A nylon gear on a motor shaft can creep loose. This part has to hold it for the life of a camera winder.
- Shaft: 2 mm, plain steel.
- Gear hub: 4 mm across and 3.6 mm long, with a slot 2.1 mm wide, open at the free end and 2.7 mm long.
- An M2 x 3 set screw is to bear on the shaft through that slot, and mustn't stand out when tight.
- Lengthwise, the gear wheel's rim and the heads of the motor's screws leave 4 mm. A plate lies 5.9 mm from the shaft's axis.
- Torque 6.8 mN m at up to 11,000 rpm, with a start and a stop at each frame.
- One per winder, 100,000 a year.

The screw needs a thread that won't creep, so this is a steel ring round the hub. Its bore is 4.1 mm, to slip over the 4 mm hub. The outside follows from the screw: 3 mm long and standing on a shaft of 1 mm radius, it ends at 4 mm, so a ring of 8 mm leaves it flush.

The wall is then 1.95 mm, nearly five turns of M2 thread. When the screw presses on the shaft, the ring is pulled the other way and draws the far side of the hub against the shaft.

At 3.2 mm wide it sits wholly on the hub and leaves 0.4 mm to the wheel's rim and to the screw heads. It is drilled and parted off from drawn 8 mm bar in free-cutting steel, so the outside needs no turning; the cross hole is drilled and tapped in a jig.

The part in CadQuery (millimetres):

```python
"""Pinion ring."""

import cadquery as cq

RING_D = 8
RING_BORE = 4.1
RING_W = 3.2

ring = (
    cq.Workplane("XY")
    .workplane(offset=-RING_W / 2)
    .circle(RING_D / 2)
    .circle(RING_BORE / 2)
    .extrude(RING_W)
)
ring = ring.cut(cq.Workplane("YZ").circle(1).extrude(RING_D))

result = ring
```
